Behind the body of a fast drone, this shell encloses the circuit boards, up to 42 mm square and 51.2 mm across the corners, lets their cooling air out and covers the leads of four motors. From the centre of its upper face, z up, it meets a 59 mm body with M2 threads at radius 26.5 on the x and y axes, and at z = -82 mm a tip 26.4 mm across, through which the 0.88 kg craft rests on its stand. The tip's upper face has a ring groove 19.3 mm inside, 22.3 mm outside and 3.2 mm deep. Three 1.6 mm leads run in along each diagonal under a flat arm at z = 0, from motors 27 mm across at radius 98; their 127 mm propellers turn between z = -16 and -24. A USB-C socket faces -x at y = -5.2, z = -18, and must take a plug body of 12.35 x 6.5 mm from outside; the shell lives in full sun, and 150 are needed a year.

Thin walls, hollow fairings and slots all round make this a print in ASA, upside down on its flat joint face.

The wall is 1.2 mm. Four fairings with 1 mm skins carry the leads. They are 11 mm deep in their outer part and deepen only near the body, which keeps them about 4 mm clear of the blades. Their ends are cut on a slant beside the motors.

The M2 screws pull on a 2 mm flange. Each has a groove 4.4 mm wide below it, so that its 3.8 mm head and a straight driver can reach the flange past the shell's side.

Twenty slots of 1.8 x 11.5 mm let out the air, 400 mm² in all. The USB window is 13.4 x 7.4 mm, which leaves about 0.5 mm round the plug. A spigot 3 mm long centres the tip.

The part in CadQuery (millimetres):

```python
"""Tail shell. Its origin is the centre of the joint face, z up; constants that end in _Z are heights above the floor under the stand."""

import math
import cadquery as cq

TIP_SEAM_Z = 116
JOINT_Z = 198
SEAM_Z = 342
BARREL_R, WALL = 29.5, 1.2
BORE_R = BARREL_R - WALL
BARREL_H = SEAM_Z - JOINT_Z
TAIL_LINE = [(BARREL_R, 0), (27.6, -20.5), (23.5, -44), (19.2, -63.5), (13.2, TIP_SEAM_Z - JOINT_Z)]
SPIGOT_R = 11
SPIGOT_WALL = 1.2
SPIGOT_H = 3
VENTS, VENT_W, VENT_TOP, VENT_BOTTOM = 20, 1.8, -55.5, -67
USB_WINDOW, USB_WINDOW_R = (13.4, 7.4), 3  # passes a USB-C plug's body of 12.35 x 6.5
ARM_ANGLES, MOTOR_R = (45, 135, 225, 315), 98
FIN_T = 12
FIN_TIP_T = 10
FIN_WALL = 1
FIN_FILLET = 3
FIN_START = 22
FAIRING_ROWS = [(FIN_START, 31), (32, 17.2), (42, 12.4), (52, 11.2), (62, 11), (72, 11), (84, 11)]
FAIRING_EDGE, MOUTH_TOP_R, MOUTH_TIP_R = 0.45, 69, 82
TAIL_SCREW_R = 26.5
GROOVE_W = 4.4
FLANGE_T = 2
LEDGE_R, LEAD_NOTCH = 26, (6.6, 7)
M2_CLEAR = 2.2
EDGE = 0.3
BOARD_T = 1.6
FC_W = 38
GROMMET_END = 3.6
NUT_H = 2.4
GROMMET_L = 2 * GROMMET_END + BOARD_T
GROMMET_TOPS = (JOINT_Z - NUT_H, JOINT_Z - NUT_H - GROMMET_L)
FC_Z = GROMMET_TOPS[1] - GROMMET_END  # its upper face
USB_AT, USB_H = (15.5, -5.2), 3.3  # USB-C socket on the flight controller, in its own coordinates


def section(*points):
    """A closed outline of straight lines."""
    return cq.Workplane("XZ").polyline(points).close()


def curved_section(curve, *rest):
    """A closed outline in the XZ plane: a spline, then straight lines back to its start."""
    outline = cq.Workplane("XZ").spline(curve)
    for point in rest:
        outline = outline.lineTo(*point)
    return outline.close()


def fin_thickness(radius):
    return FIN_T + (FIN_TIP_T - FIN_T) * (radius - BARREL_R) / (MOTOR_R - BARREL_R)


def blade_section(radius, wall, chord, edge, taper):
    """A fairing's section at that radius, inside a wall: flat at the shell joint, running out to a round edge. A negative chord hangs down."""
    way, thickness = math.copysign(1, chord), fin_thickness(radius) - 2 * wall
    return (
        cq.Workplane("YZ", origin=(radius, 0, 0))
        .spline([(thickness / 2, 0), (edge, chord - way * edge)], tangents=[(0, way), (-taper, chord)])
        .tangentArcPoint((-edge, chord - way * edge), relative=False)
        .spline([(-thickness / 2, 0)], tangents=[(-taper, -chord), (0, -way)], includeCurrent=True)
        .close()
    )


def fairing_body(wall=0.0):
    """One trailing fairing along +X; with a wall, the room for the motor leads."""
    sections = [
        blade_section(radius - wall / 2, wall, 2 * wall - depth, 0.25 if wall else FAIRING_EDGE, 7 if wall else 9).val()
        for radius, depth in FAIRING_ROWS
    ]
    return cq.Workplane(obj=cq.Solid.makeLoft(sections))


def middle(edge):
    """Radius and height of an edge's midpoint."""
    point = edge.positionAt(0.5)
    return math.hypot(point.x, point.y), point.z


def meets_tail(edge):
    """Whether an edge is where a fairing meets the tail's outside."""
    radius, z = middle(edge)
    return radius < BARREL_R and -FAIRING_ROWS[0][1] < z < -1


def rims_mouth(edge):
    """Whether an edge is on the rim of a fairing's mouth, below the joint face."""
    radius, z = middle(edge)
    return radius > MOUTH_TOP_R and z < -1


end_r, end_z = TAIL_LINE[-1]
room_line = [(r - WALL, z) for r, z in TAIL_LINE]

tail = curved_section(TAIL_LINE, (0, end_z), (0, 0)).revolve()
fairing = fairing_body()
for angle in ARM_ANGLES:
    tail = tail.union(fairing.rotate((0, 0, 0), (0, 0, 1), angle))
tail = tail.edges().filter(meets_tail).fillet(FIN_FILLET)

# Hollow fairings, cut off on the slant beside the motors
depth = FAIRING_ROWS[-1][1]
run = (MOUTH_TIP_R - MOUTH_TOP_R) / depth
mouth = section(
    (MOUTH_TOP_R - run, 1), (MOUTH_TIP_R + run, -depth - 1), (MOTOR_R, -depth - 1), (MOTOR_R, 1)
).extrude(FIN_T, both=True)
for angle in ARM_ANGLES:
    tail = tail.cut(mouth.rotate((0, 0, 0), (0, 0, 1), angle))
tail = tail.edges().filter(rims_mouth).chamfer(EDGE)

lead_way = fairing_body(FIN_WALL).cut(cq.Workplane("XY").cylinder(BARREL_H, BARREL_R + 0.2))
for angle in ARM_ANGLES:
    tail = tail.cut(lead_way.rotate((0, 0, 0), (0, 0, 1), angle))

# The room inside, less the ledge under the motor arms, the backs of the screw grooves and the foot of the spigot
ledge = section((LEDGE_R, 0), (LEDGE_R, -FLANGE_T), (BARREL_R, -FLANGE_T - 3), (BARREL_R, 0)).revolve()
foot = section(
    (SPIGOT_R - SPIGOT_WALL, end_z), (SPIGOT_R - SPIGOT_WALL, end_z + 1), (end_r + 3, end_z + 9), (end_r + 3, end_z)
).revolve()
groove_backs = (
    cq.Workplane("XY")
    .polarArray(TAIL_SCREW_R + GROOVE_W / 2, 0, 360, 4)
    .slot2D(2 * GROOVE_W + 2, GROOVE_W + 2)
    .extrude(VENT_TOP)
)
room = curved_section(room_line, (0, end_z), (0, 0)).revolve().cut(ledge).cut(foot).cut(groove_backs)
tail = tail.cut(room)

spigot = (
    cq.Workplane("XY", origin=(0, 0, end_z))
    .circle(SPIGOT_R)
    .circle(SPIGOT_R - SPIGOT_WALL)
    .extrude(-SPIGOT_H)
)
tail = tail.union(spigot)
tail = tail.faces("<Z").edges(cq.selectors.RadiusNthSelector(-1)).chamfer(EDGE)

# Screw grooves and holes
grooves = (
    cq.Workplane("XY", origin=(0, 0, -FLANGE_T))
    .polarArray(TAIL_SCREW_R + GROOVE_W / 2, 0, 360, 4)
    .slot2D(2 * GROOVE_W, GROOVE_W)
    .extrude(VENT_TOP)
)
screw_holes = (
    cq.Workplane("XY")
    .polarArray(TAIL_SCREW_R, 0, 360, 4)
    .circle(M2_CLEAR / 2 + 0.1)
    .extrude(-FLANGE_T)
)
tail = tail.cut(grooves).cut(screw_holes)

# Notches for the motor leads
notches = (
    cq.Workplane("XY")
    .polarArray(BORE_R, ARM_ANGLES[0], 360, 4)
    .rect(7, LEAD_NOTCH[0])
    .extrude(-LEAD_NOTCH[1])
)
tail = tail.cut(notches)

# Window for the flight controller's USB-C socket, on the -X side
usb_window = (
    cq.Workplane("YZ", origin=(-FC_W / 2, USB_AT[1], FC_Z - BOARD_T - USB_H / 2 - JOINT_Z))
    .rect(*USB_WINDOW)
    .extrude(FC_W / 2 - BARREL_R)
    .edges("|X")
    .fillet(USB_WINDOW_R)
)
tail = tail.cut(usb_window)

# Vent slots
vent = (
    cq.Workplane("YZ", origin=(end_r + 2, 0, (VENT_TOP + VENT_BOTTOM) / 2))
    .slot2D(VENT_TOP - VENT_BOTTOM, VENT_W, 90)
    .extrude(8)
)
vents = (
    cq.Workplane("XY")
    .polarArray(0, 0.5 * 360 / VENTS, 360, VENTS)
    .eachpoint(lambda loc: vent.val().moved(loc))
)
tail = tail.cut(vents)

result = tail
```
